Needed: a connector between an upright tube and the end of a horizontal bar, in a frame that is adjusted by hand in an excavator's cab. The datum is where the two axes cross.
- The upright passes right through. It is 22.2 mm in diameter, with 8.2 mm holes from front to back every 20 mm.
- The bar is also 22.2 mm in diameter. It ends 16 mm from the datum and has a front-to-back hole at 30 mm.
- Both are locked with ball-lock pins, 8 mm in diameter and with a grip of 30 mm, put in from the front.
- At the highest setting, the underside of another tube lies 28 mm above the bar's axis.
- The bar may pass 80 N fore and aft into each connector.
- Gloved hands, dirt and rain; 40 a year.

The grip of the pins sets the depth. At 28.6 mm front to back, the block leaves their balls 1.4 mm to spring out behind it.

I mill and bore it from 6061-T6 in three set-ups and drill the pin holes in a jig. Both bores are 22.4 mm, so a dirty tube still slides, and their mouths are chamfered. The upright's bore goes through. The bar's is blind and 31 mm deep, which leaves 1 mm behind the bar's end and a 3.8 mm web before the upright.

The thinnest walls, in front of and behind the tubes, are 3.1 mm. At the upright's pin hole they leave 2 × 3.1 × 23.8 = 147 mm², so 80 N shears them with less than 1 MPa. The height of 32 mm keeps the block square on the upright and 12 mm clear of the tube above.

CAD program (CadQuery, mm):

```python
"""Tee block."""

import cadquery as cq

LEAD_IN = 0.5
SLIP = 22.4
BLOCK = 28.575
PIN_HOLE = 8.2
TEE_L, TEE_H, TEE_BORE, TEE_PIN = 46, 32, 31, 30

tee = (
    cq.Workplane("XY", origin=(0, 0, -TEE_H / 2))
    .moveTo(0, -BLOCK / 2)
    .threePointArc((BLOCK / 2, 0), (0, BLOCK / 2))
    .lineTo(-TEE_L, BLOCK / 2)
    .lineTo(-TEE_L, -BLOCK / 2)
    .close()
    .moveTo(0, 0)
    .circle(SLIP / 2)
    .extrude(TEE_H)
)

bore = cq.Workplane("YZ", origin=(-TEE_L, 0, 0)).circle(SLIP / 2).extrude(TEE_BORE)
tee = tee.cut(bore)

# lead-in at the three bore mouths
tee = (
    tee.faces("|Z or <X")
    .edges("%CIRCLE")
    .edges(cq.selectors.RadiusNthSelector(0))
    .chamfer(LEAD_IN)
)

pins = (
    cq.Workplane("XZ")
    .pushPoints([(0, 0), (-TEE_PIN, 0)])
    .circle(PIN_HOLE / 2)
    .extrude(BLOCK, both=True)
)

result = tee.cut(pins)
```
